Carries the electronics of a small scoreboard on a table's deck. Datum: a point on the deck; x runs to the rear, y across, z up.
- Deck: 15 mm board with 14 mm cable holes at x −2.5, y ±12.
- Hood: leaves x −25 to 27 and y ±100 free at deck level. Two of its bosses end at z 2.5, at x 11, y ±83; 3.5 mm screws go down through them into the deck.
- Circuit board: 112 × 36 mm, leaning back 10 degrees. Its screw holes meet the support at x −14.5, y ±25, z 15.5. Buttons at y ±9, z 20 are pressed with about 5 N.
- Battery holder: 53 × 36 mm, leaning forward 10 degrees, its back toward the circuit board. Screws at y 0: x 6.5, z 9.6 and x 2.5, z 32.2.
- Hidden, indoors. 5,000 a year.

One ABS moulding can hold everything, so that board and battery holder are wired on the bench and set on the deck as a unit.

The plate is 190 × 42 mm and 2.5 mm thick, which fills the gap under the hood's bosses. The hood's own two screws pass through 4 mm holes in it and clamp both pieces to the deck. Two 14 mm holes continue the deck's cable holes.

Two posts of 16 × 6 mm stand at y ±25, cut off at the circuit board's slope. They back the board up to z 22, above the buttons, so a press doesn't lever it off its screws. A third post, 20 × 5.6 mm and 36 mm high, is cut to the battery holder's slope and takes both its screws.

All posts taper 0.6 degrees and draw straight out of the mould. The screw pilots are tilted, so they are drilled afterwards, which saves slides in the tool.

CAD program (CadQuery, mm):

```python
"""Scoreboard base."""

import cadquery as cq

WALL = 2.5
DRAFT = 0.6
CABLE_HOLE = 14
SCREW_HOLE = 4
SCORE_D = 60
SCORE_LEAN = 10
FACE_Z = 22
FACE_SUNK = 2
WELL_X = 11
WELL_Y = 83
PCB_T = 1.6
PCB_BACK = 9
PCB_SCREW = (25, -4)
BASE_L, BASE_W, BASE_X, BASE_HOLE_Y, POST_HOLE = 190, 42, -2.5, 12, (2.3, 9)
HATCH_Z = 25
HOLDER = (53, 36, 13)
HOLDER_SUNK = 21.5
HOLDER_PILOT = 2
CELL_PITCH = 11.5
SIGNS = (1, -1)


def at(origin, z_dir, x_dir):
    return cq.Location(cq.Plane(origin, x_dir, z_dir))


FACE = cq.Location((-SCORE_D / 2, 0, 0), (0, 1, 0), SCORE_LEAN) * at((FACE_SUNK, 0, FACE_Z), (-1, 0, 0), (0, -1, 0))
PCB = FACE * cq.Location((0, 0, -PCB_BACK))
PCB_HOLES = [(s * PCB_SCREW[0], PCB_SCREW[1]) for s in SIGNS]
WELLS = [(WELL_X, s * WELL_Y) for s in SIGNS]
HATCH = cq.Location((SCORE_D / 2, 0, 0), (0, 1, 0), -SCORE_LEAN) * at((0, 0, HATCH_Z), (1, 0, 0), (0, 1, 0))
BATTERY = HATCH * cq.Location((0, 0, -HOLDER_SUNK))
HOLDER_HOLES = [(0, s * CELL_PITCH) for s in SIGNS]

pcb_seat = cq.Workplane(cq.Plane(PCB)).workplane(offset=-PCB_T)
battery_seat = cq.Workplane(cq.Plane(BATTERY))

# posts that the board leans on
board_posts = (
    cq.Workplane("XY")
    .pushPoints([(BASE_X - 10, s * PCB_SCREW[0]) for s in SIGNS])
    .rect(16, 6)
    .extrude(FACE_Z, taper=DRAFT)
    .cut(pcb_seat.rect(BASE_L, BASE_L).extrude(BASE_W))
    .cut(pcb_seat.pushPoints(PCB_HOLES).circle(POST_HOLE[0] / 2).extrude(-POST_HOLE[1]))
)

# post for the battery holder
battery_post = (
    cq.Workplane("XY")
    .center(BASE_X + 4, 0)
    .rect(20, 5.6)
    .extrude(HOLDER[1], taper=DRAFT)
    .cut(battery_seat.rect(BASE_L, BASE_L).extrude(BASE_W))
    .cut(battery_seat.pushPoints(HOLDER_HOLES).circle(HOLDER_PILOT / 2).extrude(-POST_HOLE[1]))
)

base = (
    cq.Workplane("XY")
    .center(BASE_X, 0)
    .rect(BASE_W, BASE_L)
    .extrude(WALL)
    .edges("|Z")
    .fillet(6)
    .faces(">Z")
    .workplane(origin=(BASE_X, 0, 0))
    .pushPoints([(0, s * BASE_HOLE_Y) for s in SIGNS])
    .hole(CABLE_HOLE)
    .faces(">Z")
    .workplane(origin=(0, 0, 0))
    .pushPoints(WELLS)
    .hole(SCREW_HOLE)
    .union(board_posts)
    .union(battery_post)
)

result = base
```
